- Closes the rear of a servomotor, carries the rotor's rear bearing and houses a tachogenerator. 300 a year.
- Datum: the joint face with the motor body; distances run rearward.
- Motor body at 0 and sensor housing at 36: each has a 52 mm bore and a 70 mm square outline with 13 mm corner notches.
- Four M4 screws arrive from the motor and four M3 from the rear, all on a 58.5 mm circle.
- Bearing 26 × 8, from -5.5 to 2.5. It must slide under a 60 N wave spring, 1.5 high, behind it.
- Tachogenerator stator 34 × 8, from 10 to 18, turned to phase and clamped by three M2.5 studs 19.5 from the axis. Its winding, 30 across, stands 3 out at each end. The studs also carry a 46 mm Hall board, from 26.8 to 28.4.
- Connector block on one side, 35 from the axis: base 33 × 54, from 0 to 33, four M3 screws. Its two gaskets, open 20 × 17, are centred at 16 and 13.5 either side of the middle. Inside one of them a fifth M3 screw, at 17 and 18 off the middle, holds the motor's earth lead on bare metal.
- Leads come from winding and sensors. Coolant splash outside.

The shield has to centre a bearing, a stator and two housings on one axis. I turn it from 6061 bar, cutting each spigot in the same chucking as the seats it centres, and mill the rest.

Both spigots are 51.96 mm across and 6 long, each with an O-ring groove. The bearing seat is 26.02 mm, so the outer ring can slide, and it runs 1.5 deeper than the bearing to hold the spring. The stator's seat is 0.2 shallower than the stator, so the clamps press on the stator and not on the wall.

Between its corner notches the outline is only 44 mm wide, too narrow for a 54 mm base. On that side I fill the notches out to the base's width, along the 33 mm under the block. Two windows of 20 × 9.5 mm open inside the block's gaskets, and two 7 mm holes bring the winding's leads through the bearing wall. Two notches in the rear edge let the sensor housing be prised off.

The part in build123d (millimetres):

```python
"""Rear shield. z = 0 is the joint face with the sensor housing, and z runs toward the motor body, whose joint face is at z = 36;
FRONT_GROOVE therefore lies in the rear spigot."""

from math import cos, radians, sin
from build123d import *

EDGE = 0.5  # lead-in chamfer
BREAK = 0.3  # chamfer in the bores
G7 = 0.02
SLIP = 0.04
CORNERS = (45, 135, 225, 315)
CORD_GROOVE_W = 2
CORD_SQUEEZED = 1.15


def polar(radius, angle):
    return radius * cos(radians(angle)), radius * sin(radians(angle))


def lands(start, *rows, bore=False, edge=EDGE):
    """Half profile (radius, z) of stepped diameters with chamfered edges; a row is (diameter, z of its end)."""
    way, points = (1 if bore else -1), []
    for k, (d, end) in enumerate(rows):
        steps = [way * (rows[n][0] - d) / 2 if 0 <= n < len(rows) else d for n in (k - 1, k + 1)]
        first, last = (round(max(min(edge, 0.3 * step, 0.3 * (end - start)), 0), 2) for step in steps)
        points += [(d / 2 + way * first, start)] * bool(first) + [(d / 2, start + first), (d / 2, end - last)]
        points += [(d / 2 + way * last, end)] * bool(last)
        start = end
    return points


REAR_BEARING = (10, 26, 8)  # 6000
SQUARE, CORNER_D, ROUND = 70, 92, 3
FLUTE_AT, FLUTE_R = 22, 5
FRONT_L = 11
BODY_L = 157
REAR_L = 36
SPIGOT_D, SPIGOT_L, SPIGOT_BORE = 52, 6, 47.4
TIE_HOLES = [polar(29.25, a) for a in CORNERS]
TIE_THREAD = 10
PRY_AT, PRY_W, PRY_L, PRY_DEPTH, PRY_R = 16, 6, 3, 2, 1.2
FRONT_X = -FRONT_L
BODY_X = FRONT_X - BODY_L
REAR_X = BODY_X - REAR_L
REAR_BEARING_X = -170.5
WAVE_L = 1.5
TACHO_D = 34
TACHO_L = 8
TACHO_X = -186
PILLAR_R, PILLAR_ANGLES = 19.5, (60, 180, 300)
PILLARS = [polar(PILLAR_R, a) for a in PILLAR_ANGLES]
PILLAR_THREAD = 5.5
TACHO_WALL_X = TACHO_X + 0.2  # the stator stands proud of its seat, so that the washers press on it
PAD_L = 33
PAD_W = 54
DUCT_X = -19
BLOCK_SCREWS = [(-29, -23.5), (-29, 23.5), (-29, 0), (-13.5, 0)]
M3_THREAD = 6.5
WINDOW_X, WINDOW_L, WINDOW_W, WINDOW_AT, WINDOW_FLOOR, WINDOW_R = -16, 20, 9.5, 9.75, 13, 3.5
LEAD_HOLES, LEAD_HOLE_D, LEAD_HOLE_L = [(-17, side * WINDOW_AT) for side in (1, -1)], 7, 14
EARTH_AT = (DUCT_X + 2, -18)
MOUNT_THREAD = 8.5
SPIGOT_FIT, SPIGOT_GROOVE_D = SPIGOT_D - SLIP, SPIGOT_D - 2 * CORD_SQUEEZED
FRONT_GROOVE = (SPIGOT_GROOVE_D, -(SPIGOT_L + CORD_GROOVE_W) / 2, CORD_GROOVE_W)
REAR_OUT = lands(-SPIGOT_L, (SPIGOT_FIT, 0), (CORNER_D, REAR_L), (SPIGOT_FIT, REAR_L + SPIGOT_L))
REAR_IN = lands(-SPIGOT_L, (SPIGOT_BORE, TACHO_WALL_X - REAR_X), (TACHO_D, TACHO_X + TACHO_L - REAR_X), (31, 30),
                (20, REAR_BEARING_X - WAVE_L - REAR_X), (REAR_BEARING[1] + G7, REAR_L + SPIGOT_L), bore=True, edge=BREAK)
REAR_GROOVES = [FRONT_GROOVE, (SPIGOT_GROOVE_D, REAR_L + (SPIGOT_L - CORD_GROOVE_W) / 2, CORD_GROOVE_W)]


def half_section(outside, inside=None):
    """What lies between two profiles, to be revolved about z."""
    inside = inside or [(0, outside[0][1]), (0, outside[-1][1])]
    with BuildSketch(Plane.XZ) as section:
        Polygon(*outside, *inside[::-1], align=None)
    return section.sketch


def ring_section(bore, outside, width, start=0, edge=0):
    return half_section(lands(start, (outside, start + width), edge=edge), lands(start, (bore, start + width), bore=True, edge=edge))


def groove_section(groove, open_to):
    d, start, width = groove
    return ring_section(min(d, open_to), max(d, open_to), width, start)


def fluted_outline():
    with BuildSketch() as outline:
        Rectangle(SQUARE, SQUARE)
        with GridLocations(2 * FLUTE_AT + SQUARE / 2, 2 * FLUTE_AT + SQUARE / 2, 2, 2):
            RectangleRounded(SQUARE / 2, SQUARE / 2, FLUTE_R, mode=Mode.SUBTRACT)
        fillet([v for v in outline.vertices() if max(abs(v.X), abs(v.Y)) > SQUARE / 2 - 1], ROUND)
    return outline.sketch


def padded_outline():
    """The rear shield where two flutes are filled to widen the connector block's seat."""
    with BuildSketch() as outline:
        add(fluted_outline())
        Rectangle(SQUARE / 2, PAD_W, align=(Align.MAX, Align.CENTER))
        fillet([v for v in outline.vertices() if abs(v.X + FLUTE_AT) + abs(abs(v.Y) - PAD_W / 2) < 0.1], FLUTE_R - EDGE)
    return outline.sketch


def radial(angle, radius, z):
    """The plane that looks outward at this angle, radius and z."""
    return Plane(origin=(*polar(radius, angle), z), x_dir=(0, 0, 1), z_dir=(*polar(1, angle), 0))


PAD = radial(180, SQUARE / 2, REAR_L)  # the connector block's seat on the rear shield

with BuildPart() as shield:
    extrude(fluted_outline(), SQUARE, both=True)
    extrude(Plane.XY.offset(REAR_L - PAD_L) * padded_outline(), PAD_L)
    revolve(half_section(REAR_OUT, REAR_IN), Axis.Z, mode=Mode.INTERSECT)
    for groove in REAR_GROOVES:
        revolve(groove_section(groove, SPIGOT_D), Axis.Z, mode=Mode.SUBTRACT)
    with BuildSketch(PAD):  # windows for the leads
        with Locations((WINDOW_X, WINDOW_AT), (WINDOW_X, -WINDOW_AT)):
            RectangleRounded(WINDOW_L, WINDOW_W, WINDOW_R)
    extrude(amount=WINDOW_FLOOR - SQUARE / 2, mode=Mode.SUBTRACT)
    with BuildSketch(Plane.XY.offset(REAR_L + SPIGOT_L)):
        with Locations(*LEAD_HOLES):
            Circle(LEAD_HOLE_D / 2)
    extrude(amount=-LEAD_HOLE_L, mode=Mode.SUBTRACT)
    with BuildSketch(radial(90, SQUARE / 2, 0)):  # notches to prise the feedback housing off
        with GridLocations(0, 2 * PRY_AT, 1, 2):
            RectangleRounded(2 * PRY_L, PRY_W, PRY_R)
    extrude(amount=-PRY_DEPTH, mode=Mode.SUBTRACT)
    with BuildSketch(PAD):
        with Locations(*BLOCK_SCREWS, EARTH_AT):
            Circle(3 / 2)
    extrude(amount=-M3_THREAD, mode=Mode.SUBTRACT)
    with Locations(*TIE_HOLES):
        Hole(3 / 2, MOUNT_THREAD)
        with Locations((0, 0, REAR_L)):
            Hole(4 / 2, TIE_THREAD)
    with BuildSketch(Plane.XY.offset(TACHO_WALL_X - REAR_X)):
        with Locations(*PILLARS):
            Circle(2.5 / 2)
    extrude(amount=PILLAR_THREAD, mode=Mode.SUBTRACT)

result = shield.part
```
